- Anchors one end of a small tension spring on the frame of a coin press; the spring's other end pulls a lever.
- Frame: stainless plate, 20 mm thick, with a 4 mm bore for this part. Datum: the plate's face.
- Spring: 0.6 mm wire, 6 mm outside, hooked ends. It must pull in the lever's middle plane, 4.6 mm from the face.
- Pull: under 5 N, parallel to the face, varying a little as the lever swings.
- The hook must not creep off, and nothing may loosen in years of small movements.
- Light grease, indoors.
- Two in each machine: 120 a year.

Under 5 N, strength hardly matters: 5 N × 4.6 mm on a 4 mm pin is about 4 MPa. What counts is holding the hook in its plane and fitting the post without harm.

It is turned from 42CrMo4 bar and blackened. The seat is 4.02 mm across and 6 mm long, so it presses into the 4 mm bore and needs no thread or glue. A collar, 10 mm across and 1.2 mm thick, stops it at the plate's face and sets the height. A hollow punch slips over the 5 mm head and pushes on this collar, so the grooved end takes no force.

The groove is 1 mm wide for the 0.6 mm wire and 3 mm across at its floor. Its middle lies 4.6 mm above the face. The 5 mm head beyond it keeps the hook on.

The part in CadQuery (millimetres):

```python
"""Spring post."""

import cadquery as cq

LEVER_T = 4
PIVOT_COLLAR = 2.5
POST_D, POST_SEAT, POST_COLLAR = 4, 6, 1.2  # a hollow punch presses a spring post in by its collar
LEVER_OUT = PIVOT_COLLAR + 0.1
POST_STEPS = [(POST_D + 0.02, POST_SEAT), (10, POST_COLLAR), (5, LEVER_OUT + LEVER_T / 2 - 0.5 - POST_COLLAR), (3, 1), (5, 2)]
start = -POST_SEAT
steps = POST_STEPS
edge = 0.3

piece = cq.Workplane("XY")
for d, length in steps:
    piece = (
        piece.copyWorkplane(cq.Workplane("XY", origin=(0, 0, start)))
        .circle(d / 2)
        .extrude(length)
    )
    start += length

result = piece.faces("<Z or >Z").edges().chamfer(edge)
```
